- Spine of a weight bench: carries seat and backrest, and joins the front and rear legs.
- Datum: the front leg's M10 fold bolt, on the beam's level axis.
- Front leg's cradle: 71.2 mm wide inside, floor 20.3 mm below the axis. Its 10 mm lock pin passes 65 mm ahead when open; when folded, 19 mm ahead and 11 mm up. The leg itself stands 96 mm ahead.
- Welded on top, 20 mm up: two 25 mm cross tubes, 146 and 334 mm behind. Underneath: a brace lug, 131 mm behind.
- Backrest hinge tube: 16 mm across, axis 468.5 mm behind and 20.2 mm up.
- Rear leg: 65 × 35 mm tube falling at 24.5°; the axes cross 453 mm behind. Measured down the slope from there, it starts at 70 mm, has an M10 cross hole at 150, and upright M8 holes at 132 and 168, 20 mm either side of centre. Keep clear beyond 195 mm.
- Bending: 1.07 kN·m, 394 mm behind.
- 20,000 a year, powder coated.

The rear leg's 65 × 35 mm section and the 71.2 mm cradle point to one tube that fits inside the cradle and over the leg. A 70 × 40 × 1.8 mm box does both, with 0.6 mm each side in the cradle and 1.4 mm of play round the leg.

Its section modulus is 5.2 cm³, so 1.07 kN·m gives about 210 MPa. S355 leaves room for the peaks at the bend; S235 hardly would.

One mandrel bend turns the tube down to the leg's slope, with no joint near the highest moment. Its 200 mm radius is five times the depth, and brings the bend's outer face up against the hinge tube.

The nose ends 83 mm ahead of the fold bolt, 13 mm short of the leg. The tail runs 185 mm down the slope and holds 115 mm of the rear leg. All holes are drilled in a jig, and none lies under the seat, where bending is highest. The fold bolt's hole is 10.3 mm, close on its plain shank; the other M10 and pin holes are 10.5 mm.

The model, in OpenSCAD:

```openscad
/* Beam. x runs to the rear from the front foot's axis, and z up from the floor.
   The fold bolt, the brief's datum, is at x = 321, z = 330. */

$fn = 96;
BEND_FN = 360;  // for the bend's large radius
eps = 0.01;

BEAM_TUBE = [70, 40, 1.8];
HOLE_8 = 8.5;  // clearance for ISO M8 and M10 bolts, and for the 10 mm lock pin
HOLE_10 = 10.5;
PIN_10 = 10.3;  // for the M10 fold bolt's plain shank; coated, it is 0.15 over it
FOOT_SPAN = 1430;
CAP_D = 62;
FOOT_Z = CAP_D / 2;
BEAM_Z = 330;
BEAM_NOSE = 238;
BEND_R = 200;
SLOPE_ANGLE = 24.5;
BEAM_TAIL = 185;
CROSS_BOLT = 150;
TOP_BOLTS = [[132, 20], [168, -20]];
KNEE_X = FOOT_SPAN - (BEAM_Z - FOOT_Z) / tan(SLOPE_ANGLE);
LOCK_X = 256;
FOLD_X = 321;
STOW_R = 22;
STOW_ANGLE = 150;

// The point this far from (x, z) on the centre plane, along a line that rises at this angle.
function xz(x, z, angle, distance) =
    [x + distance * cos(angle), z + distance * sin(angle)];

function on_slope(distance) = xz(KNEE_X, BEAM_Z, -SLOPE_ANGLE, distance);

// Puts its children in the slope's frame: origin at the knee, x down the slope.
module slope() {
    translate([KNEE_X, 0, BEAM_Z])
        rotate([0, SLOPE_ANGLE, 0])
            children();
}

BEND_LENGTH = BEND_R * tan(SLOPE_ANGLE / 2);  // from the knee to either end of the bend

module section(width, depth, radius) {
    offset(r = radius, $fn = 96)
        square([depth - 2 * radius, width - 2 * radius], center = true);
}

// A solid bar with rounded corners along the beam's path, longer by extra at both ends.
module bar(width, depth, radius, extra = 0) {
    bend_x = KNEE_X - BEND_LENGTH;

    // nose
    translate([BEAM_NOSE - extra, 0, BEAM_Z])
        rotate([0, 90, 0])
            linear_extrude(height = bend_x - BEAM_NOSE + extra + eps)
                section(width, depth, radius);

    // bend
    translate([bend_x, 0, BEAM_Z - BEND_R])
        rotate([90, 0, 0])
            rotate([0, 0, 90 - SLOPE_ANGLE])
                rotate_extrude(angle = SLOPE_ANGLE, $fn = BEND_FN)
                    translate([BEND_R, 0])
                        section(width, depth, radius);

    // tail
    slope()
        translate([BEND_LENGTH - eps, 0, 0])
            rotate([0, 90, 0])
                linear_extrude(height = BEAM_TAIL - BEND_LENGTH + extra + eps)
                    section(width, depth, radius);
}

module across(points, diameter) {
    for (p = points)
        translate([p[0], 0, p[1]])
            rotate([90, 0, 0])
                cylinder(d = diameter, h = 2 * BEAM_TUBE[0], center = true);
}

width = BEAM_TUBE[0];
depth = BEAM_TUBE[1];
wall = BEAM_TUBE[2];

module beam() {
    difference() {
        bar(width, depth, 2 * wall);
        bar(width - 2 * wall, depth - 2 * wall, wall, extra = 1);
    }
}

module cross_holes() {
    across(
        [[LOCK_X, BEAM_Z], xz(FOLD_X, BEAM_Z, STOW_ANGLE, STOW_R), on_slope(CROSS_BOLT)],
        HOLE_10
    );
}

module fold_hole() {
    across([[FOLD_X, BEAM_Z]], PIN_10);
}

module top_holes() {
    slope()
        for (p = TOP_BOLTS)
            translate([p[0], p[1], 0])
                cylinder(d = HOLE_8, h = 2 * depth, center = true);
}

difference() {
    beam();
    cross_holes();
    fold_hole();
    top_holes();
}
```
